- Keeps a cylindrical battery cell from rattling in a small robot car that children carry about and turn over.
- The cell is Ø18.6 mm, 68 mm long, and weighs 47 g. It lies in saddles under a flat plastic deck.
- The gap between the deck and the top of the cell is 1.4 mm, and moulding tolerances will vary it.
- The deck is flat for 18 mm across the cell.
- The pad must stay on the deck while the deck is lowered over the cell, and when the cell is changed.
- Two pads for each car, 10,000 a year, indoors at 10 to 35 °C.

A soft pad suits a gap that varies. Foam 2 mm thick is squeezed to 1.4 mm, or by 30 %, at the top of the cell, so it still presses if the gap comes out a few tenths wider.

The cell is round, so only the middle of the pad touches it: the gap grows to 2 mm at 3.3 mm from the centreline. The pad is 12 mm wide all the same, well inside the 18 mm of flat deck. The rest of its 8 × 12 mm gives the adhesive area, and the pad goes on before the deck is lowered.

It is cut from self-adhesive strip on a steel-rule die, which costs little and needs no mould. The 1 mm corner radii leave no sharp corner to peel.

The model, in build123d:

```python
"""Cell pad. Self-adhesive foam, squeezed by 30 % between deck and cell"""

from build123d import *

PAD_L = 8
PAD_W = 12
PAD_T = 2

with BuildPart() as pad:
    with BuildSketch():
        RectangleRounded(PAD_L, PAD_W, 1)
    extrude(amount=PAD_T)

result = pad.part
```
